A small solenoid valve needs a terminal that joins one end of its coil to a soldered driver lead. The datum is the open end of the valve's shell, which is filled with epoxy up to that plane.

- Inside, the terminal is bonded into a blind Ø0.8 mm hole whose floor is 3.5 mm from the datum.
- It passes through an insulating sleeve with a 0.73 mm bore.
- The coil's wire is wrapped and soldered round it inside the shell.
- Outside, an epoxy fillet covers the first 1 mm. The driver lead needs at least 2 mm beyond that.
- A plastic coupling begins 4.2 mm outside the datum and comes within 0.1 mm of the terminal's side if the terminal runs on past it. The two must not touch.
- Current is 1 A for 0.4 ms, then 0.2 A.
- Indoor air, 10 to 60 °C; 3,000 a year.

The job is to conduct, take solder at both ends and fit a 0.73 mm sleeve. Ø0.7 mm brass wire does this: at 1 A it carries only 2.6 A/mm². Tin plating over a copper or nickel underplate keeps it solderable in stock; without the underplate, zinc from the brass would creep through the tin and spoil it.

The length follows from the two ends. The pin needs 3.5 mm to reach the floor of its hole. Outside it stands 3.3 mm proud, which leaves 2.3 mm beyond the fillet for the lead and 0.9 mm of air before the coupling. That makes 6.8 mm.

It is cut and pointed on a wire former, then underplated and tinned. The outer end has a 0.2 mm chamfer. The inner end stays square. There is no head or shoulder, because the hole's floor sets the depth and the bond and potting hold it.

CAD program (CadQuery, mm):

```python
"""Straight pin; z = 0 is its inner end, on the hole's floor, and the shell's open end lies at z = -3.5."""

import cadquery as cq

SHELL_Z = 14.7
WASHER_T = 1.2
POTTING_DEPTH = 0.4
FOOT_H = 0.8
PIN_SUNK = 1.1
PIN_D = 0.7
STRAIGHT_PIN_DROP = 3.3
PIN_POINT = 0.2
WASHER_Z = SHELL_Z + POTTING_DEPTH
BOBBIN_Z = WASHER_Z + WASHER_T
PIN_TOP = BOBBIN_Z + FOOT_H + PIN_SUNK
STRAIGHT_PIN_L = PIN_TOP - SHELL_Z + STRAIGHT_PIN_DROP

result = (
    cq.Workplane("XY")
    .circle(PIN_D / 2)
    .extrude(-STRAIGHT_PIN_L)
    .faces("<Z")
    .edges()
    .chamfer(PIN_POINT)
)
```
